A floor-standing laboratory oven rests on a cabinet. This part is the cabinet's floor and ties its frame together at the bottom. Positions count from the middle of its rear edge.

- The outline is 914 mm wide and 1003 mm deep.
- The cabinet's sides stand on its rim, 39 mm above the underside. They need a level seat at least 22 mm wide.
- Two stiffening channels, 50 mm wide, 1000 mm long and 37.8 mm high, run front to back, 405 mm to each side of the middle. They are lowered in from above and take the load of the feet.
- Four M12 feet come up through the floor 405 mm to each side, 110 and 975 mm from the rear edge.
- The oven weighs 355 kg with pump and goods.
- A loose tray on the floor catches the pump's oil.
- 150 are needed a year.

The rim has to seat the cabinet's sides and still let two channels in from above. I cut and fold the pan from 1.21 mm steel DC01 and powder coat it once the cabinet is welded. At 150 a year, folding needs no dedicated tool.

Four walls rise 39 mm and end in lips turned 25 mm inward, which form the seat. The front and rear lips stop 78 mm short of the corners. That leaves room for the brake's punch while the side walls are folded. It also opens a way for the channels, which pass 1 mm from these lips and 2 mm from the side lips.

The holes for the feet are 13 mm, so an M12 thread has 0.5 mm all round. Thin sheet is enough because the channels stand over the feet and carry their load.

CAD program (CadQuery, mm):

```python
"""Base pan, drawn upside down: the origin is the middle of its underside, the walls point to -z and the rear is toward +y."""

import math

import cadquery as cq

GA18 = 1.21
SEAM, PUNCH_ROOM = 0.5, 78  # between flanges that meet; from a tray's corner to its short lips


def grid(xs, ys):
    return [(x, y) for x in xs for y in ys]


def pair(half):
    return (-half, half)


CAB_W, CAB_D = 914, 1003
BASE_Z = 30
POST_Z0 = 69
RIM_LIP = 25
FOOT_X, FOOT_YS = 405, (110, 975)  # the front feet stand at the very edge, against the open door's weight
FEET = grid(pair(FOOT_X), FOOT_YS)
FOOT_D = 12


def bend(edge, t, half):
    """A square bend down from a flat under z = 0, to a wall with its outside at x = edge."""
    x, z, s = edge - 2 * t, -2 * t, math.sqrt(0.5)
    return (
        cq.Workplane("XZ")
        .moveTo(x, 0)
        .threePointArc((x + 2 * t * s, z + 2 * t * s), (edge, z))
        .lineTo(edge - t, z)
        .threePointArc((x + t * s, z + t * s), (x, -t))
        .close()
        .extrude(half, both=True)
    )


def flange(side, edge, t, depth, lip, bend_half, wall_half, lip_half):
    """A wall folded down from a flat under z = 0, with a lip turned in. side: degrees from +x; edge: to the wall's outside."""
    wall = cq.Workplane("XY", origin=(edge - t / 2, 0, -depth / 2)).box(t, 2 * wall_half, depth - 4 * t)
    lip_flat = cq.Workplane("XY", origin=(edge - t - lip / 2, 0, -depth + t / 2)).box(lip - 2 * t, 2 * lip_half, t)
    lip_bend = bend(edge, t, lip_half).mirror("XY").translate((0, 0, -depth))
    return (
        bend(edge, t, bend_half)
        .union(wall)
        .union(lip_bend)
        .union(lip_flat)
        .rotate((0, 0, 0), (0, 0, 1), side)
    )


def pan(w, h, depth, t, lip):
    """A tray with its outer face on z = 0 and four walls folded down, with lips turned in. The lips along y stop short of the brake's punch."""
    tray = cq.Workplane("XY", origin=(0, 0, -t / 2)).box(w - 4 * t, h - 4 * t, t)
    for side in (0, 90, 180, 270):
        edge, half, short, back = (h / 2, w / 2, 0, 2 * t) if side % 180 else (w / 2, h / 2, t + SEAM, PUNCH_ROOM)
        tray = tray.union(flange(side, edge, t, depth, lip, half - 2 * t, half - short, half - back))
    wall_ends = (
        cq.Workplane("XY", origin=(0, 0, -depth))
        .pushPoints(grid(pair((w - t) / 2), pair((h - PUNCH_ROOM - SEAM) / 2)))
        .box(t, PUNCH_ROOM - 2 * t - SEAM, 2 * t, centered=(True, True, False))
    )
    return tray.union(wall_ends)


def holes(d, points, depth=8):
    """Drills along z, to subtract: depth is shared out to both sides of each point."""
    return cq.Workplane("XY").pushPoints(points).circle(d / 2).extrude(depth / 2, both=True)


base = (
    pan(CAB_D, CAB_W, POST_Z0 - BASE_Z, GA18, RIM_LIP)
    .rotate((0, 0, 0), (0, 0, 1), 90)  # the channels drop in beside the short lips
    .cut(holes(FOOT_D + 1, [(x, CAB_D / 2 - y) for x, y in FEET]))
)

result = base
```
